- Lets a steel pin push and slide in the slot of a steel lever, in a switch drive that makes 10,000 strokes.
- Pin: 11.94 diameter, turning a few degrees in the block.
- Slot: 16 wide with round ends, in a plate 4.76 thick. The block slides about 5 along it at each stroke. The centres of the round ends lie 5 behind the pin's starting place and 10.5 ahead of it.
- Sideways room along the pin: 5.86, from the flat of the eye that the pin passes through to a retaining clip of 20 diameter. The plate starts 0.25 from that flat.
- Load: 1,400 N, square to the slot, held for months at a time.
- Hard to reach for greasing once built in.
- 6,000 a year.

A bare pin in the slot would touch along a line and wear a groove. The block turns that into two area contacts: a bore on the pin and flats on the slot.

It is a ring of CuSn12 bronze, which runs on steel with little grease: turned to 18, reamed to 12, parted off, then milled with two flats. They stand 15.94 apart, 0.06 less than the slot. Each flat is 8.4 long, so over the plate's thickness the pressure is 1,400/(8.4 × 4.76) = 35 MPa. In the bore it is 1,400/(12 × 5.4) = 22 MPa.

The length is 5.4. The block therefore stands 0.6 out of a plate of nominal thickness, the clip rubs on bronze, and 0.46 of end play remains. The outside stays round beyond the flats, and meets them in corners 4.2 to either side of the pin's axis. The load holds one flat against the slot's flank, so the corners there would touch a round end as soon as they pass its centre, when the axis is still 4.2 from it. The stroke leaves 5 at one end and about 5.5 at the other, so they stay clear.

The model, in OpenSCAD:

```openscad
// Slide block. Spreads the contact force over the flank of the lever's slot: 35 MPa.

$fn = 96;

PLAY = 0.06;  // running fit, off the shaft
PIN = 12;
SLIDE_D = 18;
SLIDE_W = 16;
SLIDE_L = 5.4;

eps = 0.01;

module sleeve(bore, d, length) {
    difference() {
        cylinder(d = d, h = length);
        translate([0, 0, -eps])
            cylinder(d = bore, h = length + 2 * eps);
    }
}

intersection() {
    sleeve(PIN, SLIDE_D, SLIDE_L);
    // the two flats
    translate([-SLIDE_D, -(SLIDE_W - PLAY) / 2, -eps])
        cube([2 * SLIDE_D, SLIDE_W - PLAY, SLIDE_L + 2 * eps]);
}
```
